The robot's face is a dark visor, let flush into the white band of its head, with two glowing rings as eyes. The band is 3 mm thick and its outside radius is 260 mm about an upright axis. Seen from the front, its opening is 273 × 67 mm with fully round ends. A frame behind the opening offers a curved seat at radius 256.9 mm.

The rings are light guides that stand through the visor and end flush with it. Their centres are 106 mm either side of the middle, at mid height. Each is 6.4 mm wide on a 43 mm circle and open toward the lower inside, with 56° between the centres of its round ends. Staff wipe the face several times a day, and now and then a trolley handle hits it. 120 a year.

A trolley handle would crack acrylic, so the visor is smoked polycarbonate. It is vacuum-formed from sheet to the band's curve, with a 3 mm wall that fills the step between seat and band. Then it is routed from the front.

The outline is 272 × 66 mm, which leaves an even 0.5 mm gap in the opening. The slots for the rings are 7 mm wide, 0.3 mm more than the light guide on each side.

Because the rings are open, the disc inside each one stays part of the visor: a neck about 13 mm wide joins it. A closed ring would have left two loose discs to glue in and line up. Between slot and edge at least 5 mm of sheet remain, at the outer ends, and 8 mm above and below.

The model, in CadQuery:

```python
"""Visor. The z axis is the upright axis of the band, z = 0 is the floor, and the face looks toward -Y."""

import math

import cadquery as cq

R = 260  # outside radius of the band and the visor
WALL = 3
INNER = R - WALL
HEAD_Z0 = 922
HEAD_Z1 = 1024
VISOR_W, VISOR_H, VISOR_Z = 272, 66, 966
EYE_X, EYE_D, EYE_W, EYE_GAP = 106, 43, 7, (-72, -16)  # the ring is open between these angles
SIDES = (1, -1)


def eye_outline(side):
    start, end = EYE_GAP[1], EYE_GAP[0] + 360
    middle = (start + end) / 2
    radius, half = EYE_D / 2, EYE_W / 2
    tip_radius = math.hypot(radius, half)
    tip_angle = math.degrees(math.atan2(half, radius))

    def at(r, angle):
        a = math.radians(angle)
        return (side * (EYE_X - r * math.cos(a)), VISOR_Z + r * math.sin(a))

    return (
        cq.Workplane("XZ")
        .moveTo(*at(radius + half, start))
        .threePointArc(at(radius + half, middle), at(radius + half, end))
        .threePointArc(at(tip_radius, end + tip_angle), at(radius - half, end))
        .threePointArc(at(radius - half, middle), at(radius - half, start))
        .threePointArc(at(tip_radius, start - tip_angle), at(radius + half, start))
        .close()
    )


visor = (
    cq.Workplane("XY", origin=(0, 0, HEAD_Z0))
    .circle(R)
    .circle(INNER)
    .extrude(HEAD_Z1 - HEAD_Z0)
    .intersect(cq.Workplane("XZ").center(0, VISOR_Z).slot2D(VISOR_W, VISOR_H).extrude(R + 1))
)
for side in SIDES:
    visor = visor.cut(eye_outline(side).extrude(R + 1))

result = visor
```
